Two cross members under a delivery robot's top plate carry its lift frame and hold down its wheel springs; we need 80 a year. Measured from the member's middle, M6 screws come up through the rear one into two posts at 265.5 to each side, in a 24 x 38 pattern (24 along the member). It rests on two ledges 19 wide at 103.8, each taking two M6 screws 46 apart. At 161, 22 to either side of the centre line, M6 screws enter it from the 6.35 plate above or from a spring yoke below. When a crate hangs half off the deck, each post twists its end of the member by up to 94 N m, and the posts' tops must hardly lean. There is room for 575 in length, 70 in width and 30 in height. It works indoors, out of sight.

Stiffness decides this piece. A solid aluminium bar of 63.5 x 25.4 twists by 94,000 x 162 / (26,000 x 259,000) = 2.3 mrad between ledge and post. Stress is no concern: even with two 6 mm holes taken off the width, the shear is about 12 MPa.

Both sizes are stock flat bar, so the work is sawing to 566 and drilling, all from one face. The length leaves 5.5 outside the outermost screw, enough to seat a 10 mm head.

The holes over the ledges and under the posts are 6.6 clearance holes, because those screws pass right through. The four at 161 are threaded M6 through the full 25.4, so a screw can enter from above or below. The pattern is symmetrical both ways, so one bar fits in either place and cannot be fitted the wrong way round.

The model, in CadQuery:

```python
"""Load bar."""

import cadquery as cq

WALL_SHEET = 2.28
THIN = 1.52
CLEAR = {3: 3.4, 4: 4.5, 5: 5.5, 6: 6.6, 8: 9}  # ISO 273 medium
SIDES = (1, -1)
WALL_X = 92
ROD_X = 161
BAR_W, BAR_H, BAR_L, BAR_BOLTS = 63.5, 25.4, 566, 46  # the load bars are solid: the rear one takes the posts' twist to the ledges in torsion
LEDGE_W = 19.05
LEDGE_X = WALL_X + WALL_SHEET + LEDGE_W / 2
YOKE_BOLT = 22
LINER_X = 246
RIM_X = LINER_X + THIN
CORE_W = 36
PORTS = (24, 38)
CORE_X = RIM_X + CORE_W / 2


def grid(du, dv):
    """The four corners of a hole pattern."""
    return [(a * du / 2, b * dv / 2) for a in SIDES for b in SIDES]


CORE_PORTS = [(s * CORE_X + u, v) for s in SIDES for u, v in grid(*PORTS)]

result = (
    cq.Workplane("XY")
    .box(BAR_L, BAR_W, BAR_H, centered=(True, True, False))
    .faces(">Z")
    .workplane()
    .pushPoints(grid(2 * ROD_X, 2 * YOKE_BOLT))
    .hole(6)
    .faces(">Z")
    .workplane()
    .pushPoints(grid(2 * LEDGE_X, BAR_BOLTS) + CORE_PORTS)
    .hole(CLEAR[6])
)
```
